This is the handle that the user squeezes on a pair of locking pliers. It drives a toggle past centre and must stop there. Datum: its pivot on the moving jaw, x toward the hand, y toward the other handle.

- At (0, 0): jaw heel 7.2 mm thick, on a 5.9 mm pin.
- At (25.8, 10.5): toggle link 5 mm thick, on a 5.9 mm pin.
- Near (54, 8) when closed: a screw head 12 mm across must fit inside.
- At (74.3, 4.9): a release lever 10.4 mm wide, on a 3.9 mm pin. It lies inside the handle and must stick out at the rear, beyond x = 170.
- The locked position is set by contact with the underside of a slider 16 mm wide, slotted 4.4 mm at its middle, at about (84, 19).
- Load: 6.8 kN between the first two pins; up to 350 N from the hand.
- Oily, dusty use, 25,000 lockings.
- Low mass matters.
- 100,000 a year.

Four things of different widths must fit inside a light handle, so I press a channel from 1.5 mm strip and let its width follow them. It is 10.8 mm wide outside at the jaw and 8.6 mm at the link, with 0.3 mm of play a side at both. It widens to 16 mm round the screw head, leaving 0.5 mm a side, then runs on at 14 mm for the lever.

The pins press on the holes with 6800 / (2 × 1.5 × 5.9) = 384 MPa, and the handle's stops strike the slider at every locking. 16MnCr5 forms easily while soft and takes a hard case over a tough core.

The floor is cut away up to x = 10 so that the jaw's heel can swing. Two lugs rise from the walls to meet the slider; they are stepped out 1 mm a side to its 16 mm width. The holes are pierced after forming, which keeps the opposite walls in line. The channel ends at x = 168, leaving the lever's end free.

The model, in CadQuery:

```python
"""Moving handle."""

import cadquery as cq
import math

moving_t = 7.2
link_t = 5
knee_pivot, lever_pivot = (25.8, 10.5), (74.3, 4.9)
moving_wall, moving_r, moving_mouth = 1.5, 4.5, 24
ear_half, pinch_half, wide_half, tail_half = moving_t / 2 + 0.3 + moving_wall, link_t / 2 + 0.3 + moving_wall, 8, 7
moving_back = [(-12, -9.4), (0, -9), (12, -8), (24, -8.4), (36, -9.3), (52, -5.6), (70, -2.5), (84, -2.5), (104, -3.1), (122, -4.5), (140, -7), (156, -10.4), (174, -15.4)]
moving_width = [(-12, ear_half), (12, ear_half), (16, pinch_half), (36, pinch_half), (44, wide_half), (60, wide_half), (64, tail_half), (174, tail_half)]  # the pinch at the knee runs right round the back
floor_start = 10
moving_side = [(-8.6, -8.3, 8), (floor_start, -8.3), (floor_start, -20), (165, -20), (167.8, -9.8, 1), (146, -3, 150), (116, 4.2, 150), (86.5, 7.6, 3),
               (84.3, 19.4, 1), (78.8, 17.4, 1), (79.5, 9, 1.2), (50, 11.7, 60), (25, 17.6, 14), (-8.6, 5.6, 8)]
moving_grip = [(70, -4), (73, -0.7, 4), (106, -1.3, 200), (142, -5, 200), (176, -13.8), (176, -20), (70, -20)]
moving_grip_depth = 0.25
joggle_at, joggle_slant, joggle_step, joggle_run, joggle_length = (76, 10.3), 12, 1, 2.4, 15
heel_rivet = (6, 2 * ear_half, 10, 2.6)
knee_rivet = (6, 2 * pinch_half, 10, 2.6)
lever_rivet = (4, 2 * tail_half, 7.5, 2)

through = 15


def outline(corners):
    points = [c[:2] for c in corners]
    sketch = cq.Sketch().polygon(points + points[:1])
    for x, y, radius in (c for c in corners if len(c) > 2):
        sketch = sketch.reset().vertices(cq.selectors.NearestToPointSelector((x, y, 0))).fillet(radius)
    return sketch.reset()


def prism(corners):
    return cq.Workplane("XY", origin=(0, 0, -through)).placeSketch(outline(corners)).extrude(2 * through)


def along(rows, x):
    """The smooth curve through rows (x, y), at x."""
    i = max(k for k in range(len(rows) - 1) if rows[k][0] <= x or k == 0)
    rates = [(b[1] - a[1]) / (b[0] - a[0]) for a, b in zip(rows, rows[1:])]
    slopes = [rates[0], *(2 * p * q / (p + q) if p * q > 0 else 0 for p, q in zip(rates, rates[1:])), rates[-1]]
    (x0, y0), (x1, y1) = rows[i:i + 2]
    t = (x - x0) / (x1 - x0)
    return y0 + (y1 - y0) * t * t * (3 - 2 * t) + (x1 - x0) * t * (1 - t) * (slopes[i] * (1 - t) - slopes[i + 1] * t)


def trough(back, width, corner, mouth, step, inset=0):
    """A channel's outside as a solid, from its back to y = mouth; inset by the wall, the room inside it."""
    sections = []
    for x in range(back[0][0], back[-1][0] + 1, step):
        lean = [math.hypot(1, along(rows, x + 0.5) - along(rows, x - 0.5)) for rows in (back, width)]
        y, half, rim = along(back, x) + inset * lean[0], along(width, x) - inset * lean[1], mouth + inset
        points = [(x, rim, -half), (x, y, -half), (x, y, half), (x, rim, half)]
        section = cq.Face.makeFromWires(cq.Wire.makePolygon([cq.Vector(*p) for p in points], close=True))
        back_corners = cq.Workplane(obj=section).vertices("<Y").vals()
        sections.append(section.fillet2D(min(corner - inset, half - 0.5), back_corners).outerWire())
    return cq.Workplane(obj=cq.Solid.makeLoft(sections))


def joggles(inset=0):
    """What the moving handle gains where its lugs are joggled out."""
    rise, z = inset * math.tan(math.atan2(joggle_step, joggle_run) / 2), tail_half - inset
    c, s = math.cos(math.radians(joggle_slant)), math.sin(math.radians(joggle_slant))
    profile = outline([(rise - joggle_run / joggle_step, z - 1), (moving_mouth, z - 1), (moving_mouth, z + joggle_step), (rise + joggle_run, z + joggle_step, 3.5 - inset)])
    return (
        cq.Workplane(cq.Plane(origin=(*joggle_at, 0), xDir=(-s, c, 0), normal=(c, s, 0)))
        .workplane(offset=inset)
        .placeSketch(profile)
        .extrude(joggle_length - 2 * inset)
        .mirror("XY", union=True)
    )


def moving_handle_form(inset=0):
    return trough(moving_back, moving_width, moving_r, moving_mouth, 2, inset)


def moving_handle_outside():
    grip = prism(moving_grip).cut(moving_handle_form(moving_grip_depth))
    return moving_handle_form().cut(grip).union(joggles())


def moving_handle_room():
    return moving_handle_form(moving_wall).union(joggles(moving_wall))


result = moving_handle_outside().cut(moving_handle_room()).intersect(prism(moving_side))

# the floor is cut away for the jaw's heel
result = result.cut(cq.Workplane("XY", origin=(floor_start - 15, 0, 0)).box(30, 40, 2 * (ear_half - moving_wall) + 0.1))

for at, size in ((0, 0), heel_rivet), (knee_pivot, knee_rivet), (lever_pivot, lever_rivet):
    result = result.cut(cq.Workplane("XY", origin=(*at, -through)).circle(size[0] / 2).extrude(2 * through))
```
